By hand, with about 3 N m and no tool, a user must lock and free the folding joint of a drone's arm, outdoors and for years, and nothing on the lock may catch a rope. Take x = 0 where the two halves butt, outward positive: the fixed half has an M35 x 1.5 male thread from x -6.2 to 0, an O-ring 35.8 mm across just behind it, a 38 mm shoulder at x -10 and hinge ears out to x 13; the moving half is 33.3 mm across to x 14.5, then 29 mm, with a 34.2 mm stop ring from x 44 to 48. The lock has to press the halves together with about 550 N, uncover the ears when open and stay on the arm; 600 are needed a year.

A union nut does this with a smooth round outside. I turn it from 6061-T6 tube, 55 mm long. The thread pulls on the fixed half, and an inner lip, 2.5 mm thick and bored 29.2 mm, pulls on the step at x 14.5. With a friction of 0.15, 3 N m gives about 545 N. That takes grease on thread and lip, renewed when they run dry: dry anodised faces can rub at 0.3, and 3 N m then gives only about 280 N. The grease must be a thin film, and any that reaches the ears wiped off, since the sleeve slides over the hinge, whose friction washers hold the loose arm only while they are dry.

Its mouth stops 0.5 mm short of the shoulder, so the butt faces close first. The mouth's 35.2 mm bore squeezes the O-ring, which resists creep. Four turns free the thread. The lip then meets the stop ring after 27 mm in all, with the mouth 4.5 mm beyond the ears. A 34.6 mm skirt passes over the ring.

The grip is a raised band, 40.6 mm across, with ten flutes 1 mm deep, milled with the sleeve upright. The wall over the thread is 1.6 mm. Thread and lip rub under load, so the part is anodised.

The part in build123d (millimetres):

```python
"""Lock sleeve. A union nut: it screws onto the fixed half (ROOT), and its lip pulls the moving half's (SOCKET) butt face against the fixed half's, with 550 N at 3 N m when greased.

Here x = 0 is the sleeve's mouth, which lies at x -9.5 in the brief when locked; outward is positive in both.
ROOT_SHOULDER, ROOT_L and SLEEVE_X count from the fixed half's foot, at x -31 in the brief.
"""

from build123d import *

LEAD_IN = 0.4
ROOT_SHOULDER = 21
ROOT_L = 31
FOLD_THREAD = 35
SLEEVE_BORE = 33.4
SLEEVE_GAP = 0.5
SLEEVE_MOUTH = (35.2, 3.5)
SLEEVE_THREAD_END = 11
LIP_BORE = 29.2
LIP_T = 2.5
SKIRT_BORE = 34.6
SOCKET_BARREL_L = 14.5
SLEEVE_L, SLEEVE_BAND_D, SLEEVE_RIB_D, SLEEVE_END_D, SLEEVE_RIBS, RIB_RAMP = 55, 38.2, 40.6, 36.6, (8.5, 45.5), 2
FLUTES, FLUTE_ROOT_D, FLUTE_R, FLUTE_ARC = 10, 38.6, 4, 7
SLEEVE_X = ROOT_SHOULDER + SLEEVE_GAP


def outline(points, plane=Plane.XY):
    with BuildSketch(plane) as shape:
        with BuildLine():
            Polyline(*points, close=True)
        make_face()
    return shape.sketch


LIP_X = ROOT_L + SOCKET_BARREL_L - SLEEVE_X
SLEEVE_BAND = [(0, SLEEVE_BAND_D / 2 - LEAD_IN), (LEAD_IN, SLEEVE_BAND_D / 2), (SLEEVE_RIBS[0], SLEEVE_BAND_D / 2), (SLEEVE_RIBS[0] + RIB_RAMP, SLEEVE_RIB_D / 2)]
SLEEVE_END = [(SLEEVE_RIBS[1] - RIB_RAMP, SLEEVE_RIB_D / 2), (SLEEVE_RIBS[1], SLEEVE_END_D / 2), (SLEEVE_L - 0.3, SLEEVE_END_D / 2), (SLEEVE_L, SLEEVE_END_D / 2 - 0.3)]
SLEEVE_SEAL = [(0, SLEEVE_MOUTH[0] / 2 + 0.3), (0.8, SLEEVE_MOUTH[0] / 2), (SLEEVE_MOUTH[1], SLEEVE_MOUTH[0] / 2)]
SLEEVE_THREAD = [(SLEEVE_MOUTH[1], FOLD_THREAD / 2), (SLEEVE_THREAD_END, FOLD_THREAD / 2), (SLEEVE_THREAD_END, SLEEVE_BORE / 2)]
SLEEVE_LIP = [(LIP_X, SLEEVE_BORE / 2), (LIP_X, LIP_BORE / 2 + 0.3), (LIP_X + 0.3, LIP_BORE / 2), (LIP_X + LIP_T, LIP_BORE / 2)]
SLEEVE_SKIRT = [(LIP_X + LIP_T, SKIRT_BORE / 2), (SLEEVE_L, SKIRT_BORE / 2)]

with BuildPart() as sleeve:
    revolve(outline(SLEEVE_BAND + SLEEVE_END + (SLEEVE_SEAL + SLEEVE_THREAD + SLEEVE_LIP + SLEEVE_SKIRT)[::-1]), Axis.X)
    with BuildSketch(Plane.YZ):
        with PolarLocations(0, FLUTES):
            SlotArc(Edge.make_circle(FLUTE_ROOT_D / 2 + FLUTE_R, start_angle=-FLUTE_ARC / 2, end_angle=FLUTE_ARC / 2), 2 * FLUTE_R)
    extrude(amount=SLEEVE_L, mode=Mode.SUBTRACT)

result = sleeve.part
```
